- Job: the lower longitudinal member on each long side of a furnace's stand.
- Neighbours: two legs of 40 mm square stainless tube, whose inner faces are 2,289 mm apart. A post of the same tube lands on the member's upper side at mid-length.
- Above it, the post and the legs join an upper rail of 40 × 40 × 2 mm stainless tube.
- The underside is 51 mm above the floor. The upper rail's axis is 214 mm above this member's axis.
- Load: up to 3 kN spread along the upper rail of each side. That rail can't carry it alone.
- Environment: a clean room, wiped down often.
- 40 a year.

The upper rail alone would see 3,000 × 2.33 / 8 = 870 N·m, about 250 MPa in that tube and beyond the yield of 304. This rail has to share the load through the middle post.

With the same 40 × 40 × 2 mm section, both rails sink equally at mid-length when the post passes down 5/16 of the load, or 0.94 kN. Taken as a simple beam, this rail then carries 0.94 × 2.29 / 4 = 0.54 kN·m, about 155 MPa. The welded ends bring that down.

It is 304 tube, sawn square to 2,289 mm, so it fits between the legs and is welded all round. The outside matches legs and post, which leaves flush faces that wipe clean. It needs no holes, and is passivated with the finished stand.

The model, in OpenSCAD:

```openscad
// Stand low rail.

$fn = 96;

FURNACE_L = 1372;
GAS_L = 711;
BOX_L = 286;
END_X = FURNACE_L + GAS_L;
BAR = 40;
BAR_R = 4;
STAND_WALL = 2;
STAND_L = BOX_L + END_X;

module rounded_square(size, r) {
    offset(r = r)
        square(size - 2 * r, center = true);
}

// Square tube along x.
module square_tube(length, wall) {
    rotate([90, 0, 90])
        linear_extrude(height = length, center = true)
            difference() {
                rounded_square(BAR, BAR_R);
                rounded_square(BAR - 2 * wall, BAR_R - wall);
            }
}

module stand_low_rail() {
    square_tube(STAND_L - 2 * BAR, STAND_WALL);
}

stand_low_rail();
```
